A lift's lead screw hangs from the top of a column. This bracket carries the screw's bearing and also serves as the spring body of a load sensor. The datum is the screw's axis; back is toward the column.

- Column: flat top, front edge 87.3 mm back. Four M12 threads lie 127.3 and 197.3 mm back, 70 mm to the left and 20 mm to the right.
- Bearing unit: 50 mm pilot, 23 mm deep, its flange on top; four M6 screws on a 62 mm circle.
- Strain sensor, 0 to 250 µm/m: foot 20 × 70 mm on the upper face, middle 82.3 mm back and 25 mm left; two M6 screws 50 mm apart, front to back.
- Rubber buffer with an M8 stud below, 81 mm left and 28.8 mm back.
- Load: 3.5 kN down in service, 8 kN if the lift jams.
- Six a year.

The bracket is a short cantilever, and the sensor must see it bend, so neither ribs nor a very thick plate will do. I take 25.4 mm S235 plate, 160 mm wide and 265 mm long, laser-cut and then drilled and bored.

Its modulus is 160 × 25.4² / 6 = 17,200 mm³. At the sensor's middle, 3.5 kN × 82.3 mm gives 17 MPa, or 80 µm/m. At 8 kN it is 182 µm/m, still inside the sensor's range. At the column's edge the jammed lift gives 41 MPa.

The thickness also holds the whole 23 mm pilot. The pilot's bore has a lead-in, and the bearing's flange lies on top, so the load presses it down and its screws only locate it.

The column screws reach back to 197 mm, which keeps the rear pair at about 2.8 kN each when the lift jams. Threads for bearing, sensor and buffer go right through. The plate is painted, but the pilot's bore, the threads and the seats of bearing and sensor are masked and stay bare. The sensor's seat is also ground free of mill scale, since on paint or scale its foot would creep and misread the load.

The model, in OpenSCAD:

```openscad
// Thrust bracket. The origin lies on the column's front edge, 105 right of the screw's axis
// and 87.3 behind it; x points right, y back, and z = 0 is the underside.

$fn = 96;

T25 = 25.4;
TIE_TUBE = [76.2, 50.8];
STRIP = 9.2;
LEAD_IN = 0.5;
CLEAR_12 = 13.5;
EPS = 0.01;

function grid(xs, ys) = [for (x = xs, y = ys) [x, y]];
function polar(radius, angle) = radius * [cos(angle), sin(angle)];
function bolt_circle(diameter, count, start = 0) =
    [for (k = [0 : count - 1]) polar(diameter / 2, start + 360 * k / count)];
function shifted(spots, x, y) = [for (p = spots) p + [x, y]];

BLOCK_HEIGHT = 40;
FK17_PILOT = 50;
FK17_HOLES = bolt_circle(62, 4, 45);
FK17_SCREW = 6;
LIFT_RAIL_X = 186;
CARRIAGE_Y = -STRIP - BLOCK_HEIGHT;
CARRIAGE_BAR = [50.8, 18.7];
LIFT_SCREW_X = -105;
LIFT_SCREW_Y = CARRIAGE_Y - TIE_TUBE[0] / 2;
THRUST_SCREWS = grid([-175, -85], [40, 110]);
FORCE_SENSOR_AT = [-130, -5];
FORCE_SENSOR_SCREWS = [[0, -25], [0, 25]];
LIFT_BUFFER_Y = CARRIAGE_Y - CARRIAGE_BAR[1] / 2;

module frame(left, right, bottom, top, radius) {
    offset(r = radius) offset(delta = -radius)
        translate([left, bottom]) square([right - left, top - bottom]);
}

// Through holes that go down from a face, which is given by its height.
module drill(diameter, spots, at, depth) {
    for (p = spots)
        translate([p[0], p[1], at - depth - EPS])
            cylinder(d = diameter, h = depth + 2 * EPS);
}

// A bored or reamed through hole with a lead-in.
module seat(diameter, spots, at, depth) {
    r = diameter / 2;
    for (p = spots)
        translate([p[0], p[1], at])
            rotate_extrude()
                polygon([
                    [0, EPS],
                    [r + LEAD_IN + EPS, EPS],
                    [r, -LEAD_IN],
                    [r, -depth - EPS],
                    [0, -depth - EPS]
                ]);
}

module thrust_bracket() {
    difference() {
        linear_extrude(T25) frame(-215, -55, -130, 135, 12);
        seat(FK17_PILOT, [[LIFT_SCREW_X, LIFT_SCREW_Y]], T25, T25);
        drill(FK17_SCREW, shifted(FK17_HOLES, LIFT_SCREW_X, LIFT_SCREW_Y), T25, T25);
        drill(CLEAR_12, THRUST_SCREWS, T25, T25);
        drill(8, [[-LIFT_RAIL_X, LIFT_BUFFER_Y]], T25, T25);
        drill(6, shifted(FORCE_SENSOR_SCREWS, FORCE_SENSOR_AT[0], FORCE_SENSOR_AT[1]), T25, T25);
    }
}

thrust_bracket();
```
